- Needed: a closure for the open underside of a recirculating ball circuit in a slide's table. It must keep the balls, the turning pieces at both ends and the ends of a steel ball band in their pockets.
- Datum: midway between two steel bosses, on their faces; x towards the rail.
- Bosses: 3 mm across, at y ±17.5, each with an M1.6 thread. The screw heads are 3.2 mm across.
- Return passage: x -2.1 to -0.3. The end pockets reach to y ±20.7.
- Loaded balls: 1.588 mm, at x 2.4, held by the rail, whose wall is at x 2.7. Off the rail the band holds them; its ends stand in the turning pieces, out to y ±15.5.
- A fixed screw head passes 0.8 mm below the bosses' faces.
- Strong magnets sit in the same table.
- Load: the weight of the balls and light knocks. 6,000 a year.

The load is tiny and the height is short, so this is a flat strip. At 0.4 mm thick it leaves 0.4 mm above the fixed screw head. I use 304 stainless, which is hardly magnetic and so is not pulled about by the magnets when it is taken off for service.

A width of 4.6 mm covers the return passage with 0.2 mm over its inner edge. On the other side it stops at x 2.3, 0.4 mm before the rail's wall. The length of 39.4 mm passes both bosses and covers most of each end pocket, enough to trap the turning pieces and the band's ends, and stays 1 mm inside the pockets' ends.

Two 1.8 mm holes at 35 mm pitch let the M1.6 screws find their threads, and the heads still bear all round. The corners have a 1 mm radius. With no bends, a compound die pierces and blanks it in one stroke, so holes and outline always agree.

The part in build123d (millimetres):

```python
"""Ball retainer. Closes a circuit from below and keeps its turning pieces and ball band in their pockets; its screws clamp it to the bosses.

z runs down from the bosses' faces.
"""

from build123d import *

BOSS_PITCH = 35
RETAINER_L, RETAINER_W, RETAINER_T, RETAINER_R, RETAINER_HOLE_D = 39.4, 4.6, 0.4, 1, 1.8

with BuildPart() as retainer:
    with BuildSketch():
        RectangleRounded(RETAINER_W, RETAINER_L, RETAINER_R)
        with GridLocations(0, BOSS_PITCH, 1, 2):
            Circle(RETAINER_HOLE_D / 2, mode=Mode.SUBTRACT)
    extrude(amount=RETAINER_T)

result = retainer.part
```
